- Joins two folding blades to a drone motor.
- Datum: shaft axis at the motor's end face; blades along x, mm.
- Motor side: shaft spigot 8 across, 3 high, with an M4 thread in its end; M3 threads in the motor at x ±12.5.
- Blades: pivots at x ±29, eye radius 10, root flanks flaring at 30°. Blade, friction spring and washer together stand 10 high. Each blade folds at least 90° either way and then needs a stop.
- Pivot screws: shoulder 6 × 16 with an M5 thread 9.5 long.
- A cap 4 thick closes the top. M4 × 30 and M3 × 30 screws clamp cap, hub and motor together.
- Loads at 4,400 rpm: each blade pulls 2.1 kN outward; rotor thrust 112 N; drive torque up to 7 N m.
- Balance matters. 800 a year.

Two equal pulls of 2.1 kN oppose each other, so the hub is first of all a straight tie between the pivots. A bar 18 mm wide and 11.5 mm thick has 143 mm² left at its weakest section, across the shaft recess and the M4 hole. The full pull, spread evenly, gives 15 MPa there. But the blades pull about 10 mm above the middle of that section. If the bar took these 21 N m alone, with no help from cap or motor, bending would add 76 MPa. Each blade's 56 N of thrust, centred some 0.27 m from the shaft, adds up to 55 MPa where it presses toward the motor. Together that is about 146 MPa, under a third of the 500 MPa or so at which 7075-T6 yields, so the bar holds.

Of the 16 mm shoulder, 10 goes to the blade stack and 4 to the cap. The last 2 mm sits in a 6 mm counterbore, so that the shoulder and not the thread takes the shear. The M5 thread then has the remaining 9.5 mm.

Three columns rise 10 mm to carry the cap: 8 mm across in the middle, 6 mm at x ±12.5. The clamping screws pass through them. The outer two also stop the blades, at about 98°.

A recess 8 mm across and 3.5 mm deep centres the hub on the shaft. It is milled from 7075, with posts and bar in one piece, symmetrical for balance.

The part in FreeCAD (millimetres):

```python
"""Propeller hub."""

import FreeCAD as App
import Part
from FreeCAD import Vector

M3_HOLE = 3.4
M4_HOLE = 4.5
LEAD_IN = 0.5
SHAFT_SPIGOT = 8
SHAFT_SPIGOT_H = 3
BLADE_PIVOT, BLADE_PIN = 29, 6
BLADE_SCREW = (BLADE_PIN, 16, 5, 9.5, 3.86, 2.4, 10, 4.5, 3)  # ISO 7379 6 x 16
HUB_W, HUB_T, HUB_GAP = 18, 11.5, 10
HUB_POST_X, HUB_POST_D, HUB_MAST_D = 12.5, 6, 8
CAP_T = 4
BLADE_PILOT = BLADE_SCREW[1] - HUB_GAP - CAP_T  # the shoulder reaches so far into the hub, so that its thread bears no shear

x, r = BLADE_PIVOT, HUB_W / 2
outline = Part.Wire([
    Part.LineSegment(Vector(-x, -r, 0), Vector(x, -r, 0)).toShape(),
    Part.Arc(Vector(x, -r, 0), Vector(x + r, 0, 0), Vector(x, r, 0)).toShape(),
    Part.LineSegment(Vector(x, r, 0), Vector(-x, r, 0)).toShape(),
    Part.Arc(Vector(-x, r, 0), Vector(-x - r, 0, 0), Vector(-x, -r, 0)).toShape(),
])
hub = Part.Face(outline).extrude(Vector(0, 0, HUB_T))

height = HUB_T + HUB_GAP
posts = [Part.makeCylinder(HUB_MAST_D / 2, height)]
holes = []
for side in (-1, 1):
    post_x = side * HUB_POST_X
    posts.append(Part.makeCylinder(HUB_POST_D / 2, height, Vector(post_x, 0, 0)))
    holes.append(Part.makeCylinder(M3_HOLE / 2, height + 2, Vector(post_x, 0, -1)))

    pivot_x = side * BLADE_PIVOT
    holes.append(Part.makeCylinder(BLADE_SCREW[2] / 2, HUB_T + 2, Vector(pivot_x, 0, -1)))
    holes.append(Part.makeCylinder(BLADE_PIN / 2, BLADE_PILOT + 1, Vector(pivot_x, 0, HUB_T - BLADE_PILOT)))

hub = hub.multiFuse(posts).removeSplitter()
for hole in holes:
    hub = hub.cut(hole)

# shaft screw, spigot and lead-in, from below
hub = hub.cut(Part.makeCylinder(M4_HOLE / 2, height + 2, Vector(0, 0, -1)))
hub = hub.cut(Part.makeCylinder(SHAFT_SPIGOT / 2, SHAFT_SPIGOT_H + LEAD_IN))
hub = hub.cut(Part.makeCone(SHAFT_SPIGOT / 2 + LEAD_IN, SHAFT_SPIGOT / 2, LEAD_IN))

result = hub.removeSplitter()
Part.show(result)
```
